Styling wants a dark hollow, like an air intake, near the tail of a pool robot's left side panel. It is blind and carries nothing, but it mustn't rattle or hold loose dirt. The panel is 2.2 mm thick and faces half up, half out, at 45°; its curved face comes as a surface. Origin: the end of a boss behind the panel, with a pilot for a 2.9 mm screw; x runs aft, y up the face. The panel's window has corners at (66, -3), (2, 31.5) and (12, -26.5), rounded to 6.5 mm. Its edges bow through (36, 18), (8, 2) and (41, -17.5), and it narrows outward by 1°. Behind lies a right-angled trough whose bottom is 24 mm below the boss's end at y -2, rising at 45° to both sides. Sun, chlorine, 60,000 a year.

The boss is behind the panel, so the part goes in from behind; one screw holds it, and the window's edge keeps it from turning. I mould it in black ASA, which stands the sun.

Its rim follows the panel's face and leaves 0.25 mm all round. Within it a bowl sinks some 10 mm, deepest under its upper edge and deep enough to look dark. The bowl shrinks steadily toward its floor, so it draws from the mould. Its lower wall is a ramp, as the panel faces 45° up: a round bowl's lower wall would climb more steeply than that, and leave a pocket for grit about 2 mm deep behind the lower lip. The ramp runs out at the lower lip all along and sinks aft with it, by about 1 mm in 2. In every section across x it is straight and at 15° to the y axis, so it falls outward at 30°. A 2 mm wall follows it behind, which keeps the thickness even, and the bowl's bottom stays clear of the trough.

The boss lies outside the window, so a tab, 11 mm wide and 2 mm thick, reaches in under the panel's edge. It has a 3.2 mm hole, and its upper face meets the boss. The screw comes from behind. The tab is never seen, so the gate goes there.

The boss ends some 10 mm behind the panel's skin, so a thin web joins the tab to the rim, and nothing else carries the tail end. Tab and web alone would be too weak: 1 N at the tail end would move it some 3 mm, so it could rattle. A finger's 10 N in the bowl, 35 mm from the boss's edge, puts 350 N mm on the tab, which would be 48 MPa, about all that ASA bears. So two ribs run along the tab's two long edges and on to the bowl, 7 mm deep below the tab and joined to the back of the web and rim. They raise the tab's section modulus from 7.3 to 40 mm³, so the 350 N mm make 9 MPa. Its second moment of area is then about 250 mm⁴, so 1 N at the tail end, 58 mm out, bends the 6 mm of tab beyond the boss by 58 × 6 / (2200 × 250) = 0.0006 rad, which is 0.04 mm at that end. The ribs are 1 mm thick at their edges and 1.3 mm at the rim, six tenths of its wall, to keep sink marks off its face. The 8 mm between them takes the screw's 5.5 mm head.

The model, in CadQuery:

```python
"""Left rear scoop. The brief's origin, the boss's end, lies at (61, -22, 163) here; the axes run the same way."""

import math
import cadquery as cq

WING = [(-143.5, 105.5, 72), (-136.5, 114.5, 88), (-122, 127.5, 102), (-95, 144, 115), (-50, 158.5, 128), (10, 162, 137), (70, 154, 133),
        (105, 139, 123), (125, 124, 110), (137, 111, 94), (143, 104, 74)]
WING_BASE, WING_CREST_Y, WING_FLANK, WING_N = 68, 97.5, 22, (1.5, 2.4)  # the outer side's fullness at the crest and at the foot
PANEL_TILT = 45
PANEL_SUNK = 0.7
PANEL_T = 2.2
SCOOP_EDGE = [(127, -25), (97, -4), (63, 9.5), (69, -20), (73, -48.5), (102, -39.5)]  # corners, and the middles of the arcs between them
SCOOP_MOUTH = [(115, -25), (112, -19), (103, -13), (94, -8), (88, -10), (86, -21), (85.5, -37), (92, -45), (104, -43), (114, -37)]  # drawn past the lower lip, where the ramp runs out
SCOOP_FACE = (165, -0.48)  # height of the face at the mouth's middle, and its slope along x
SCOOP_BOWL = [(-11.5, 0.3), (-10, 0.58), (-6.5, 0.83), (-1, 0.99), (3, 1.04), (7, 1.07)]  # depth, and size against the mouth
SCOOP_RAMP = (-34, 161.7, 15)  # the bowl's lower wall: y and z by the lower lip, at the mouth's middle, and its angle to the y axis
SCOOP_R, SCOOP_GAP = 6.5, 0.25
SCOOP_SCREW, SCOOP_SEAT, SCOOP_TAB = (61, -22), 163, 2
SCOOP_RIBS = (31, 1, 7, 4.7)  # length, thickness at the edge, depth below the tab, and distance from the screw's axis
CLEAR_S = 3.2


def slab(length, width, z0, z1, r=0.0, draft=0.8):
    """A rib, pad or pocket: length x width at z1, growing toward its root at z0."""
    body = cq.Workplane("XY", origin=(0, 0, z1))
    if r:
        return body.placeSketch(cq.Sketch().rect(length, width).vertices().fillet(r)).extrude(z0 - z1, taper=-draft)
    grow = 2 * abs(z0 - z1) * math.tan(math.radians(draft))
    return body.rect(length, width).workplane(offset=z0 - z1).rect(length + grow, width + grow).loft(ruled=True)


def evenly(rows, count):
    """Rows at even steps, on curves that pass through the given ones and don't overshoot."""
    steps = [math.hypot(b[0] - a[0], max(abs(v - u) for u, v in zip(a[1:], b[1:]))) for a, b in zip(rows, rows[1:])]
    rates = [[(v - u) / h for u, v in zip(a, b)] for a, b, h in zip(rows, rows[1:], steps)]
    slopes = [rates[0], *([2 * p * q / (p + q) if p * q > 0 else 0 for p, q in zip(a, b)] for a, b in zip(rates, rates[1:])), rates[-1]]
    out = []
    for i in range(count):
        s, k = i * sum(steps) / (count - 1), 0
        while k < len(steps) - 1 and s > steps[k]:
            s, k = s - steps[k], k + 1
        t, h = s / steps[k], steps[k]
        out.append([(1 + 2 * t) * (1 - t) ** 2 * a + t * (1 - t) ** 2 * h * p + t * t * (3 - 2 * t) * b + t * t * (t - 1) * h * q
                    for a, b, p, q in zip(rows[k], rows[k + 1], slopes[k], slopes[k + 1])])
    return out


def closed(points):
    return cq.Wire.assembleEdges([cq.Edge.makeSpline(points, periodic=True, parameters=list(range(len(points) + 1)))])


def sunk(grid, depth, round_about=True):
    """A net of points, moved in along its normals."""
    out, m = [], len(grid[0])
    for i, row in enumerate(grid):
        low, high = grid[max(i - 1, 0)], grid[min(i + 1, len(grid) - 1)]
        along = [row[(j + 1) % m] - row[j - 1] if round_about else row[min(j + 1, m - 1)] - row[max(j - 1, 0)] for j in range(m)]
        out.append([p - t.cross(b - a).normalized() * depth for p, t, a, b in zip(row, along, low, high)])
    return out


def wing(depth):
    """The wing on the -y side."""
    flank = [(WING_FLANK * math.cos(a), math.sin(a)) for a in map(math.radians, (0, 18, 36, 55, 73))]
    face = [(q, (1 - q ** WING_N[0]) ** (1 / WING_N[1])) for q in (0, 0.13, 0.3, 0.48, 0.66, 0.81, 0.92, 0.98, 1)]
    grid = [[cq.Vector(x, -WING_CREST_Y + y, WING_BASE + (crest - WING_BASE) * rise)
             for y, rise in flank + [(-q * (outer - WING_CREST_Y), s) for q, s in face]]
            for x, outer, crest in evenly(WING, 22)]
    pace = [0.0]
    for a, b in zip(grid[5], grid[5][1:]):
        pace.append(pace[-1] + (b - a).Length)
    grid, wires = sunk(grid, depth, round_about=False)[bool(depth > 1.2):22 - bool(depth > 1.2)], []
    for i, row in enumerate(grid):
        if i in (0, len(grid) - 1):
            row = [cq.Vector(row[5].x, p.y, p.z) for p in row]
        row[0], row[-1] = (cq.Vector(p.x, p.y, WING_BASE - depth) for p in (row[0], row[-1]))
        wires.append(cq.Wire.assembleEdges([cq.Edge.makeSpline(row, parameters=pace), cq.Edge.makeLine(row[-1], row[0])]))
    return cq.Workplane(obj=cq.Solid.makeLoft(wires))


def panel_layer(depth):
    """What lies under the left panel's face, in the panel's own frame."""
    return wing(PANEL_SUNK + depth).rotate((0, 0, 0), (1, 0, 0), -PANEL_TILT)


def scoop_window(inset):
    a, ab, b, bc, c, ca = SCOOP_EDGE
    outline = cq.Workplane("XY").moveTo(*a).threePointArc(ab, b).threePointArc(bc, c).threePointArc(ca, a).wire().val()
    face = cq.Face.makeFromWires(outline)
    edge = face.fillet2D(SCOOP_R, face.Vertices()).outerWire()
    wires = [edge.offset2D(grow - inset)[0].moved(cq.Location(cq.Vector(0, 0, z))) for z, grow in ((135, 0.5), (185, -0.4))]
    return cq.Workplane(obj=cq.Solid.makeLoft(wires, True))


def scoop_bowl(grow):
    mouth = [cq.Vector(x, y, 0) for x, y in SCOOP_MOUTH]
    middle, (height, slope) = sum(mouth, cq.Vector(0, 0, 0)) * (1 / len(mouth)), SCOOP_FACE
    grid = [[middle + (p - middle) * size + cq.Vector(0, 0, height + level + slope * size * (p - middle).x) for p in mouth]
            for level, size in SCOOP_BOWL]
    grid = sunk(grid, -grow)
    for k, lift in ((0, -grow * math.hypot(1, slope)), (-1, 0)):
        grid[k] = [cq.Vector(p.x, p.y, height + SCOOP_BOWL[k][0] + lift + slope * (p - middle).x) for p in grid[k]]
    y, z, angle = SCOOP_RAMP  # it falls outward, so that no grit stays
    ramp = cq.Plane(origin=(middle.x, y, z), xDir=(1, 0, slope), normal=(-slope, math.tan(math.radians(angle)), 1))
    above = cq.Workplane(ramp).workplane(offset=-grow).box(200, 200, 100, centered=(True, True, False))
    return cq.Workplane(obj=cq.Solid.makeLoft([closed(row) for row in grid])).intersect(above)


def scoop_foot(z0, z1, width=11):
    """The block round a scoop's screw, which reaches in under the window's edge."""
    x, y = SCOOP_SCREW
    return slab(15.8, width, z0, z1, 1.5).translate((x + 2.4, y, 0))


def scoop_ribs():
    """Two ribs from under the tab to the bowl, one each side of the screw's head."""
    (x, y), (length, thick, deep, aside) = SCOOP_SCREW, SCOOP_RIBS
    rib = slab(length, thick, SCOOP_SEAT + 20, SCOOP_SEAT - SCOOP_TAB - deep, draft=0.5)
    return [rib.translate((x + length / 2 - 4, y + j * aside, 0)) for j in (-1, 1)]


def make_left_rear_scoop():
    x, y = SCOOP_SCREW
    scoop = panel_layer(0).intersect(scoop_window(SCOOP_GAP))
    scoop = scoop.union(slab(16.4, 10.6, SCOOP_SEAT - 12, SCOOP_SEAT - SCOOP_TAB + 0.5).translate((x + 3.8, y, 0)))  # the next cut leaves only the ribs of it
    room = panel_layer(PANEL_T).cut(scoop_bowl(2)).cut(scoop_foot(SCOOP_SEAT + 20, SCOOP_SEAT - SCOOP_TAB, 11.4))
    for rib in scoop_ribs():
        room = room.cut(rib)
    return (
        scoop.cut(room)
        .cut(scoop_bowl(0))
        .union(scoop_foot(SCOOP_SEAT - SCOOP_TAB, SCOOP_SEAT))
        .cut(cq.Workplane("XY", origin=(x, y, SCOOP_SEAT)).circle(CLEAR_S / 2).extrude(3, both=True))
    )


result = make_left_rear_scoop()
```
